Design the bracket that hangs a gearmotor under a robot's deck; 400 a year, indoor use. Measure from the shaft axis and the gearbox's outer face. The deck's underside is 83.8 mm up, with #10 screws at ±27 mm fore and aft, 22 and 60 mm inboard. The gearbox reaches 54 mm up, 22 down and ±35 sideways, with 8-32 holes at ±28, 47 up and 15 down, and a 16 mm pilot standing 3 mm proud. Its shaft sticks out 28 mm, but a second motor 32 mm behind, with its leads, leaves too little room for sideways fitting, so it comes from below. A 30 mm hub starts 4 mm outboard; the tyre starts at 14, and a tool gap of at least 9 mm must remain before it. The wheel, centred 33 mm outboard, carries 60 N and may be shoved with 100 N at the floor, 76.2 mm below the shaft. Wheels need lining up at assembly.

A single angle does the job: a flange under the deck and a leg against the gearbox, laser-cut from aluminium sheet and bent once.

The shove decides the thickness. At the bend, 100 N x 158.5 mm plus 60 N x 31.5 mm makes 17.7 N m. Over a width of 88.9 mm, 3 mm sheet sees 133 MPa against a yield of about 160; 2 mm would see 300. Three millimetres also brings the leg flush with the pilot, leaves 1 mm to the hub and keeps about 11 mm for the tool.

A 16.4 mm slot, open at the bottom, lets pilot and shaft slide up to a round end that centres them. The leg runs 25 mm below the shaft to take the lower screws and narrows to 72 mm there, where the load is smaller. The flange holes are 6 mm, so the bracket can be turned slightly to line up its wheel before tightening.

The part in FreeCAD (millimetres):

```python
"""Motor bracket. An angle of bent sheet: the flange lies under the deck, and the leg carries the gearbox on z = 0, its pilot at the end of an open slot. y runs up from the shaft axis and z outboard."""

import math

import FreeCAD as App
import Part
from FreeCAD import Vector

GROUND_CLEARANCE = 160  # under the lower deck
WHEEL_D, TYRE_W, TRACK = 152.4, 38, 254
TOOL_GAP = 11  # between bracket and tyre; a 1/4 in bit passes down its middle to the set screws
BRACKET_W, BRACKET_FLANGE, BRACKET_T, BRACKET_BEND_R = 88.9, 76.2, 3, 4
BRACKET_TOE_W, BRACKET_TOE, BRACKET_SHOULDER, BRACKET_CORNER_R = 72, 25, 24, 6  # the leg narrows to its toe below the shaft
BRACKET_DECK_HOLE, BRACKET_MOTOR_HOLE, BRACKET_PILOT_SLOT = 6, 4.8, 16.4  # the deck holes leave room to line the wheels up
DRIVE_PITCH, DRIVE_ROWS = 54, (72, 34)  # along the base; from its centre line
AXLE_Z = WHEEL_D / 2
BRACKET_RISE = GROUND_CLEARANCE - AXLE_Z
GEARBOX_FACE = (TRACK - TYRE_W) / 2 - TOOL_GAP - BRACKET_T  # from the centre line
GEARBOX_H = 76
GEARBOX_BELOW = 22
MOUNT_PITCH = (56, 62)
GEARBOX_MIDDLE = GEARBOX_H / 2 - GEARBOX_BELOW
MOUNT_HOLES = [(sx * MOUNT_PITCH[0] / 2, GEARBOX_MIDDLE + sy * MOUNT_PITCH[1] / 2) for sx in (-1, 1) for sy in (-1, 1)]
BRACKET_HOLES = [(sx * DRIVE_PITCH / 2, row - GEARBOX_FACE) for row in DRIVE_ROWS for sx in (-1, 1)]  # x, z

flange_end, under = BRACKET_T - BRACKET_FLANGE, BRACKET_RISE - BRACKET_T
x0 = -BRACKET_W / 2
bend_y, bend_z = under - BRACKET_BEND_R, -BRACKET_BEND_R  # the axis of the bend
outer_r = BRACKET_BEND_R + BRACKET_T
inner_mid = BRACKET_BEND_R * math.sqrt(0.5)
outer_mid = outer_r * math.sqrt(0.5)

leg_in = Vector(x0, bend_y, 0)
flange_in = Vector(x0, under, bend_z)
flange_out = Vector(x0, BRACKET_RISE, bend_z)
leg_out = Vector(x0, bend_y, BRACKET_T)
section = Part.Wire([
    Part.LineSegment(Vector(x0, -BRACKET_TOE, 0), leg_in).toShape(),
    Part.Arc(leg_in, Vector(x0, bend_y + inner_mid, bend_z + inner_mid), flange_in).toShape(),
    Part.LineSegment(flange_in, Vector(x0, under, flange_end)).toShape(),
    Part.LineSegment(Vector(x0, under, flange_end), Vector(x0, BRACKET_RISE, flange_end)).toShape(),
    Part.LineSegment(Vector(x0, BRACKET_RISE, flange_end), flange_out).toShape(),
    Part.Arc(flange_out, Vector(x0, bend_y + outer_mid, bend_z + outer_mid), leg_out).toShape(),
    Part.LineSegment(leg_out, Vector(x0, -BRACKET_TOE, BRACKET_T)).toShape(),
    Part.LineSegment(Vector(x0, -BRACKET_TOE, BRACKET_T), Vector(x0, -BRACKET_TOE, 0)).toShape(),
])
bracket = Part.Face(section).extrude(Vector(BRACKET_W, 0, 0))

for sx in (-1, 1):
    side = Part.makePolygon([
        Vector(sx * BRACKET_TOE_W / 2, -BRACKET_TOE, 0),
        Vector(sx * BRACKET_W / 2, -BRACKET_TOE, 0),
        Vector(sx * BRACKET_W / 2, BRACKET_RISE - BRACKET_SHOULDER, 0),
        Vector(sx * BRACKET_TOE_W / 2, -BRACKET_TOE, 0),
    ])
    bracket = bracket.cut(Part.Face(side).extrude(Vector(0, 0, BRACKET_T)))
slot = Part.makeBox(BRACKET_PILOT_SLOT, BRACKET_TOE, BRACKET_T, Vector(-BRACKET_PILOT_SLOT / 2, -BRACKET_TOE, 0))
slot = slot.fuse(Part.makeCylinder(BRACKET_PILOT_SLOT / 2, BRACKET_T))
bracket = bracket.cut(slot).removeSplitter()

across = [e for e in bracket.Edges if abs(e.Length - BRACKET_T) < 1e-4]  # through the sheet
toe = [e for e in across if abs(e.CenterOfMass.y + BRACKET_TOE) < 1e-4]
tips = [e for e in across if abs(e.CenterOfMass.z - flange_end) < 1e-4]
bracket = bracket.makeFillet(BRACKET_CORNER_R, toe + tips)

holes = [Part.makeCylinder(BRACKET_MOTOR_HOLE / 2, BRACKET_T, Vector(x, y, 0)) for x, y in MOUNT_HOLES]
holes += [Part.makeCylinder(BRACKET_DECK_HOLE / 2, BRACKET_T, Vector(x, under, z), Vector(0, 1, 0)) for x, z in BRACKET_HOLES]
bracket = bracket.cut(holes)

result = bracket
Part.show(result)
```
